This is the body of a small moving-magnet motor, and the return path for its field, which peaks at 0.41 T at the bore. Sizes in mm; z runs forward from the rear face, x toward the connector.

- Outside: slides in a Ø16.5 H7 sleeve.
- Two bearings, 4 × 9 × 4, start at z 3.6 and 32.6. The front one pushes rearward with 25 N.
- The stator, Ø8.9, enters from the rear and stops at z 31.8. Its half-round key, Ø2.35, is centred at x 5.2.
- Two Ø0.4 coil leads start at z 11.2, run rearward at x 5.8 and leave toward +x at z 1.5.
- A ring with a Ø12.52 spigot is pressed in from z 36.6.
- A stop block with 4.85 wide lugs lies across the rear at 45° to x, on a floor at z 2.3.
- Two M1.6 screws at y ±6.4 reach 3 deep.
- 5,000 a year.

The field needs steel, and free-cutting 11SMnPb30 suits a part with this much turning. At Ø16.46 outside and Ø9.01 inside, the wall is 3.7 mm and carries 0.41 × 4.5/3.7 = 0.5 T, far below saturation. It also leaves about 1 mm of metal on each side of the M1.6 threads.

The bore keeps one size from the rear up to a rib, so the stator can pass the rear bearing's seat. The rib, 0.8 mm thick with a Ø7.6 hole, stops the stator on one face and takes the front bearing's 25 N on the other.

A Ø2.5 keyway, 12 mm long and open to the bore, clocks the stator and gives the leads a way past the rear bearing. They leave through a 3 mm wide window. The stop block's slot is 5 wide and 2.3 deep. A Ø12.5 recess in the nose, 2 deep, takes the front ring.

The outside is ground, then the seats are ground true to it. They are masked when the rest is nickel plated.

The model, in build123d:

```python
"""Shell. Origin: the middle of the rear face. Stator and rotor go in from the rear, the front bearing from the nose."""

from build123d import *

BODY_D = 16.5  # motor shell, board, spacer and cap
SLIDE_PLAY = 0.04
NOSE_CHAMFER = 0.4
LEAD_IN = 0.3
EDGE = 0.15
BEARING_D = 9
BEARING_W = 4
OUTER_RING_D = 7.6
SEAT_PLAY = 0.01  # every ring slips on: the rear outer one floats, and the other three are bonded
BORE_D = BEARING_D + SEAT_PLAY
SPRING_H = 1
SHELL_D, SHELL_L = BODY_D - SLIDE_PLAY, 38.4  # ground h6, it slides in the sleeve's H7 bore
NOSE_BORE_D, NOSE_BORE_DEPTH = 12.5, 2
RIB_D, RIB_T = OUTER_RING_D, 0.8  # the stator stops on its rear face, the front bearing on its front face
SLOT_W, SLOT_DEPTH, SLOT_R, SLOT_ANGLE = 5, 2.3, 0.5, 45
WINDOW_W = 3  # the coil leads leave here
KEYWAY_D, KEYWAY_X, KEYWAY_L = 2.5, 5.2, 12  # open to the bore: it takes the bobbin's key, and the leads that trail behind it
CAP_SCREW_D = 1.6
CAP_SCREW_PITCH = 0.35
CAP_SCREW_Y = 6.4
TAP_DEPTH, TAP_DRILL_DEPTH = 3.8, 4.8
MAGNET_L = 19
MAGNET_END_PLAY = 0.1
PLUG_L = 2.5
COLLAR_L = 0.4
BLOCK_H = 2.5
BLOCK_CLEAR = 0.1
BOARD_T = 1.2
SPACER_T = 0.8
CAP_H = 5.7
LABEL_T = 0.1
SPACER_Z = LABEL_T + CAP_H
BOARD_Z = SPACER_Z + SPACER_T
SHELL_Z = BOARD_Z + BOARD_T
BLOCK_Z = SHELL_Z + BLOCK_CLEAR
SPRING_Z = BLOCK_Z + BLOCK_H
REAR_BEARING_Z = SPRING_Z + SPRING_H
HUB_L = PLUG_L + COLLAR_L
REAR_SHAFT_Z = REAR_BEARING_Z + BEARING_W + HUB_L
MAGNET_Z = REAR_SHAFT_Z + MAGNET_END_PLAY
FRONT_SHAFT_Z = MAGNET_Z + MAGNET_L + MAGNET_END_PLAY
FRONT_BEARING_Z = FRONT_SHAFT_Z + HUB_L
RIB_TO = FRONT_BEARING_Z - SHELL_Z  # from the shell's rear face
RIB_FROM = RIB_TO - RIB_T
CAP_SCREWS = [(0, CAP_SCREW_Y), (0, -CAP_SCREW_Y)]
UP = (Align.CENTER, Align.CENTER, Align.MIN)


def half_section(*steps, bore=0):
    """The half section of a turned piece, from its steps (diameter, from, to)."""
    with BuildSketch(Plane.XZ) as section:
        for d, start, end in steps:
            with Locations((bore / 2, min(start, end))):
                Rectangle((d - bore) / 2, abs(end - start), align=Align.MIN)
    return section.sketch


def rims(piece, *places):
    """The round edges at the given (diameter, z)."""
    circles = piece.edges().filter_by(GeomType.CIRCLE)
    return [e for e in circles if any(abs(2 * e.radius - d) < 1e-3 and abs(e.arc_center.Z - z) < 1e-3 for d, z in places)]


def lead_window():
    with BuildSketch() as window:
        SlotCenterPoint((BODY_D / 2 + WINDOW_W, 0), (KEYWAY_X, 0), WINDOW_W)
    with BuildPart() as room:
        extrude(window.sketch, SLOT_DEPTH)
        fillet(room.edges().group_by(Axis.Z)[-1], SLOT_R)
    return room.part


with BuildPart() as slot:
    Box(2 * BODY_D, SLOT_W, SLOT_DEPTH, rotation=(0, 0, SLOT_ANGLE), align=UP)
    fillet(slot.edges().group_by(Axis.Z)[-1], SLOT_R)
with BuildPart() as shell:
    revolve(half_section((SHELL_D, 0, SHELL_L), bore=RIB_D), Axis.Z)
    revolve(half_section((BORE_D, 0, RIB_FROM), (BORE_D, RIB_TO, SHELL_L)), Axis.Z, mode=Mode.SUBTRACT)
    with Locations((0, 0, SHELL_L)):
        Hole(NOSE_BORE_D / 2, NOSE_BORE_DEPTH)
    chamfer(rims(shell, (SHELL_D, SHELL_L)), NOSE_CHAMFER)
    chamfer(rims(shell, (BORE_D, 0), (BORE_D, SHELL_L - NOSE_BORE_DEPTH), (NOSE_BORE_D, SHELL_L)), LEAD_IN)
    chamfer(rims(shell, (SHELL_D, 0)), EDGE)
    add(slot.part, mode=Mode.SUBTRACT)
    add(lead_window(), mode=Mode.SUBTRACT)
    with Locations((KEYWAY_X, 0)):
        Cylinder(KEYWAY_D / 2, KEYWAY_L, align=UP, mode=Mode.SUBTRACT)
    with Locations(*CAP_SCREWS):
        Cylinder(CAP_SCREW_D / 2, TAP_DEPTH, align=UP, mode=Mode.SUBTRACT)  # M1.6
        Cylinder((CAP_SCREW_D - CAP_SCREW_PITCH) / 2, TAP_DRILL_DEPTH, align=UP, mode=Mode.SUBTRACT)

result = shell.part
```
